Grease from a robot's roll gear must not creep up into the motor that stands above it. The ring to be designed closes the gap around the motor's 15 mm hardened shaft, where that leaves the aluminium flange. Its seat in the flange is 21 mm across and 3 mm deep, and ends on a shoulder with a 20 mm hole. The shaft turns at up to 8,500 rpm, where the motor has only 0.034 N m to give, so friction must be close to nothing. Yearly need: 300.

At 8,500 rpm the shaft's surface runs at 6.7 m/s, and a rubbing lip would take a good share of the 0.034 N m. The gear lies below, so gravity helps, and a gap seal is enough.

The ring is 20.96 mm across and 3 mm high, and is bonded into its seat. Its bore is 15.2 mm, which leaves 0.1 mm all round the shaft. Two grooves, 0.6 mm wide and 0.8 mm deep, catch grease that creeps along the gap; three lands of 0.6 mm remain between and beside them.

I turn it from free-cutting brass. Bore, grooves and outside come from one chucking, so the gap is even. If the shaft ever touches, the brass wears and the hardened steel doesn't.

The model, in CadQuery:

```python
"""Hollow shaft seal."""

import cadquery as cq

PLAY = 0.02
HOLLOW = dict(journal=15, seat=24, seal=21, abutment=20, shoulder=16.5, core=16.5, tail=13.5, nose=14, play=0.04, lip=21)  # bearings 6802
SEAL_H = 3
SEAL_GAP, SEAL_GROOVE, SEAL_GROOVES_Z = 0.1, (0.6, 0.8), (0.6, 1.8)  # the hollow motor stands above its gear, so its nose has a gap seal that doesn't rub
GAP_SEAL_D, GAP_SEAL_BORE = HOLLOW["seal"] - 2 * PLAY, HOLLOW["journal"] + 2 * SEAL_GAP

width, depth = SEAL_GROOVE
seal = cq.Workplane("XY").circle(GAP_SEAL_D / 2).circle(GAP_SEAL_BORE / 2).extrude(SEAL_H)
for z in SEAL_GROOVES_Z:
    seal = seal.cut(cq.Workplane("XY", origin=(0, 0, z)).circle(GAP_SEAL_BORE / 2 + depth).extrude(width))

result = seal
```
